- Closes and shields the back of a sheet-metal cage for twelve pluggable modules, and earths it there. One a product, 200,000 a year.
- Datum: x = 0 mid-cage, y = 0 at the mouth, z = 0 at mid-height.
- Cage: outer sides x = ±42.875, roof z = 12.20, walls ending at y = 60.20. Ends 1.8 wide run on to 60.70 at x = 0 and ±25.3 on the roof, and at z = 0 on each side.
- Catches on the cage: 1.4 wide, 0.24 high, blunt ends facing forward at y = 57.4. Roof: x = ±10.8, ±32.4. Sides: z = 7, -5.8.
- Tabs 2.4 × 0.25 arrive from five inner walls at x = 0, ±14.25, ±28.5 and z = -10, -1, 8, for folding.
- Board top z = -12.65. Plated holes of 1.05 ±0.05 at y = 60.58, three to each 14.25 column, 3.5 apart.
- Six connectors end at y = 60.42. Each may push back with 36 N.
- Air leaves between the connectors, at the inner walls.

Two demands shape this piece: it must snap on from behind, and it must not bulge when modules are pushed in. It is stamped from 0.25 half-hard 304 stainless in a progressive die, with three laps folded forward over roof and sides.

Windows of 1.8 × 1.45 in the laps ride over the eight catches and butt on their blunt ends. The catches hold only the edges, which are 86 apart, so fifteen slots take the inner walls' tabs. Folded over, these support the sheet every 14.25, beside each connector that pushes on it.

Notches in the folds clear the cage's long ends by 0.1 a side. The laps and the slots, which leave the tabs 0.05 a side, locate the cover. The laps are mitred towards the top corners.

Eighteen pins stand in the bottom edge. Each is 1.2 wide with an open eye, and closes in its 1.05 hole without solder. Shoulders above the pins rest on the board. Twenty holes of 2.0 sit in line with the inner walls, where the air comes out.

The part in FreeCAD (millimetres):

```python
"""Rear cover."""

import math

import FreeCAD as App
import Part
from FreeCAD import Vector

T, R = 0.25, 0.25  # strip, and the radius inside its folds
GAP = 0.1
COLS, PORT_W, PORT_H, BAND, DEPTH = 6, 14, 8.95, 6, 60.7
PITCH = PORT_W + T
HALF_W, HALF_H = (COLS * PITCH + T) / 2, BAND / 2 + PORT_H + T
INNER_Z = HALF_H - T
BACK = DEPTH - T  # inner face of the rear cover
SHELL_L = BACK - R
COLUMNS = [(i - (COLS - 1) / 2) * PITCH for i in range(COLS)]
DIVIDERS = [x + PITCH / 2 for x in COLUMNS[:-1]]
VENT_D = 2
REAR_VENT_Z = (-6.8, -4.2, 2.2, 4.8)  # behind the air ways between the housings
BOARD_Z = -HALF_H - 0.45  # the board's top
PIN = (1.2, 2.35, 0.3, 0.15)  # width, length, width of a leg, radius at the eye's ends
SHOULDER_W = 1.6
SHOULDER_H = 1
REAR_PINS_X = (-3.5, 0, 3.5)  # in each column
TAB_W = 2.4
SLOT_L, SLOT_W = TAB_W + GAP, T + GAP
REAR_TABS_Z = (-10, -1, 8)
CATCH_WINDOW = (1.8, 1.45)
LAP, MITRE = 5.1, 2.1
COVER_CATCH_Y, COVER_CATCHES_X, COVER_CATCHES_Z = 58.7, (-32.4, -10.8, 10.8, 32.4), (7, -5.8)
PEGS_X, PEG_W = (-25.3, 0, 25.3), 1.8

X, Y, Z = Vector(1, 0, 0), Vector(0, 1, 0), Vector(0, 0, 1)


def block(length, width, height, center):
    """A box about its center."""
    return Part.makeBox(length, width, height, center - Vector(length / 2, width / 2, height / 2))


def prism(curves, direction):
    """A closed outline of curves, extruded."""
    return Part.Face(Part.Wire([c.toShape() for c in curves])).extrude(direction)


def plate(points, direction):
    """A polygon, extruded."""
    return Part.Face(Part.makePolygon(points + points[:1])).extrude(direction)


def fold(u, v, origin, length):
    """A quarter bend of the strip about the origin, in the first quadrant of the plane of u and v."""
    inner, outer = R * math.sqrt(0.5), (R + T) * math.sqrt(0.5)
    a, b = origin + u * R, origin + u * (R + T)
    c, d = origin + v * (R + T), origin + v * R
    return prism(
        [
            Part.LineSegment(a, b),
            Part.Arc(b, origin + (u + v) * outer, c),
            Part.LineSegment(c, d),
            Part.Arc(d, origin + (u + v) * inner, a),
        ],
        u.cross(v) * length,
    )


def needle(width, length, leg, end_r):
    """A compliant pin, hanging from the board's surface. Its eye follows the flanks far into both tapers, so that only the legs meet the hole."""

    def at(x, z):
        return Vector(x, DEPTH, BOARD_Z + z)

    start, middle, end = (0.3 * width, 0), (width / 2, -0.45 * length), (0.16 * width, -length)
    flank = Part.Arc(at(*start), at(*middle), at(*end))
    body = prism(
        [
            flank,
            Part.LineSegment(at(*end), at(-end[0], end[1])),
            Part.Arc(at(-end[0], end[1]), at(-middle[0], middle[1]), at(-start[0], start[1])),
            Part.LineSegment(at(-start[0], start[1]), at(*start)),
        ],
        Vector(0, -T, 0),
    )
    circle = flank.toShape().Curve
    center, eye_r = circle.Center, circle.Radius - leg
    eye_w, eye_h = center.x + eye_r, math.sqrt(eye_r**2 - center.x**2)  # halves
    upper, lower = Vector(0, DEPTH, center.z + eye_h), Vector(0, DEPTH, center.z - eye_h)
    eye = prism(
        [
            Part.Arc(upper, Vector(eye_w, DEPTH, center.z), lower),
            Part.Arc(lower, Vector(-eye_w, DEPTH, center.z), upper),
        ],
        Vector(0, -T, 0),
    )
    eye = eye.makeFillet(end_r, [e for e in eye.Edges if isinstance(e.Curve, Part.Line)])
    return body.cut(eye)


half, top, lap_y = HALF_W - R, HALF_H - R, DEPTH - LAP
span, side_top = half - R, top - R
window_y = COVER_CATCH_Y + GAP - CATCH_WINDOW[1] / 2

# right lap
side_lap = plate(
    [
        Vector(HALF_W, lap_y, -INNER_Z),
        Vector(HALF_W, SHELL_L, -INNER_Z),
        Vector(HALF_W, SHELL_L, side_top),
        Vector(HALF_W, lap_y, side_top - MITRE),
    ],
    Vector(T, 0, 0),
)
side_lap = side_lap.cut(
    [
        block(4 * T, CATCH_WINDOW[1], CATCH_WINDOW[0], Vector(HALF_W + T / 2, window_y, z))
        for z in COVER_CATCHES_Z
    ]
)
side_lap = side_lap.fuse(fold(X, Y, Vector(half, SHELL_L, -INNER_Z), side_top + INNER_Z))
side_laps = [side_lap, side_lap.mirror(Vector(0, 0, 0), X)]

# top lap
top_lap = plate(
    [
        Vector(MITRE - span, lap_y, HALF_H),
        Vector(span - MITRE, lap_y, HALF_H),
        Vector(span, SHELL_L, HALF_H),
        Vector(-span, SHELL_L, HALF_H),
    ],
    Vector(0, 0, T),
)
top_lap = top_lap.cut(
    [
        block(CATCH_WINDOW[0], CATCH_WINDOW[1], 4 * T, Vector(x, window_y, HALF_H + T / 2))
        for x in COVER_CATCHES_X
    ]
)
top_lap = top_lap.fuse(fold(Y, Z, Vector(-span, SHELL_L, top), 2 * span))

# rear wall
cover = Part.makeBox(2 * half, T, top + HALF_H, Vector(-half, BACK, -HALF_H))
vents = [
    Part.makeCylinder(VENT_D / 2, 3 * T, Vector(x, BACK - T, z), Y)
    for x in DIVIDERS
    for z in REAR_VENT_Z
]
slots = [
    block(SLOT_W, 3 * T, SLOT_L, Vector(x, BACK + T / 2, z))
    for x in DIVIDERS
    for z in REAR_TABS_Z
]
cover = cover.cut(vents + slots)

board_pin = block(
    SHOULDER_W, T, SHOULDER_H, Vector(0, BACK + T / 2, BOARD_Z + SHOULDER_H / 2)
).fuse(needle(*PIN))
board_pins = [
    board_pin.translated(Vector(column + x, 0, 0)) for column in COLUMNS for x in REAR_PINS_X
]

cover = cover.multiFuse(board_pins + side_laps + [top_lap])

# the shell's pegs stand in notches of the folds
notch = 2 * (T + R + GAP)
top_notches = [
    block(PEG_W + 2 * GAP, notch, notch, Vector(x, DEPTH, HALF_H + T)) for x in PEGS_X
]
side_notches = [
    block(notch, notch, PEG_W + 2 * GAP, Vector(x, DEPTH, 0)) for x in (HALF_W + T, -HALF_W - T)
]

result = cover.cut(top_notches + side_notches).removeSplitter()
Part.show(result)
```
